- Keeps the eye of a robot's balancing cylinder on its pivot pin.
- Datum: the pin's axis at its free end.
- The pin is 50 mm in diameter there, with two M10 threads 18 mm deep, at 14 mm either side of the axis.
- A bronze bush 50 × 60 in an eye of 140 mm outside turns on the pin. Both are 0.4 mm shorter than the pin's free length.
- The eye swings through about 26° as the arm moves.
- The cylinder pulls with up to 39 kN. If it stands 1° out of square, 0.7 kN pushes outward.
- Indoors, in view. Number needed: 200 a year.

A plain disc is enough: S355 plate, 5 mm thick, laser-cut and painted.

It is 90 mm in diameter, so it covers the bush and 15 mm of the eye around it, and neither can slip off. It sits on the pin's face, not on the eye. The 0.4 mm stays as end play, and the eye swings without rubbing hard.

Two screws hold it, through 11 mm holes at ±14. With a single central screw, the eye's friction could turn the disc to and fro and work the screw loose.

Only the screws hold the disc against the side push of 0.7 kN, which acts at most 45 mm from the line through them. Even if it all falls on one side, that is 31.5 N m on the 68 mm of plate that the two holes leave on that line, or 111 MPa. S355 yields at 355 MPa.

The part in OpenSCAD (millimetres):

```openscad
// Pivot cap.

$fn = 192;

CLEAR_10 = 11;
KEEPER_T = 5;
CAP_D = 90;
PIVOT_HOLES = [[0, -14], [0, 14]];

// A flat sheet with its holes: diameter, places.
module plate(t, d, places) {
    linear_extrude(t)
        difference() {
            children();
            for (place = places)
                translate(place) circle(d = d);
        }
}

plate(KEEPER_T, CLEAR_10, PIVOT_HOLES)
    circle(d = CAP_D);
```
